We need a soft layer for the inside of an air-driven rehabilitation glove, between the back of a finger and the hard plates that hold the actuator. It covers one link, between two fold lines 19 mm apart. The next layers begin at those folds, and the cloth must stay free to bend there.

Measured from the rear fold, a plate 17 mm wide and 11 mm long is centred at 9.5 mm and stands 0.1 mm below the cloth. A seam across the cloth runs over the middle of that plate. The cloth strip is 25 mm wide, but in places a pocket leaves only 23 mm inside. The actuator stretches the strip with 15 N, and your piece should help the seam to carry it.

It lies on bare, sometimes damp skin for twenty minutes a day. 330,000 a year.

The piece has two jobs, padding and strapping, and a plain rectangle does both. I die-cut it from 3 mm knit-faced foam; at 330,000 a year a shape with straight sides also nests without waste.

It is 19 mm long, from fold to fold, so its ends meet the next layers where the cloth bends and no double thickness has to fold. The seam then lies in the middle, with 9.5 mm of lining on each side. If the whole lap shares the 15 N, the cement sees 15 / (9.5 × 22) = 0.07 MPa.

The width is 22 mm. That covers the 17 mm plate with 2.5 mm to spare at each side, and still leaves 0.5 mm a side in the 23 mm pocket. Ahead of and behind the plate 4 mm of foam is left, so its edges can't reach the skin. There are no holes, since nothing passes through to the finger.

The model, in build123d:

```python
"""Finger lining."""

from build123d import *

LINING, LINING_W = 3, 22  # knit-faced foam between the plates and the skin
LEAST_LAP = 6.5  # of the lining beyond a seam
PITCH = 19
LINK_LININGS = {"Finger lining": PITCH, "Short lining": PITCH / 2 + LEAST_LAP}  # lengths, from fold to fold


def link_lining_pattern(piece):
    with BuildSketch() as pattern:
        Rectangle(LINING_W, LINK_LININGS[piece], align=(Align.CENTER, Align.MIN))
    return pattern.face()


piece = "Finger lining"
pattern = link_lining_pattern(piece)
thickness = LINING

with BuildPart() as cloth:
    extrude(pattern, thickness, dir=(0, 0, -1))

result = cloth.part
```
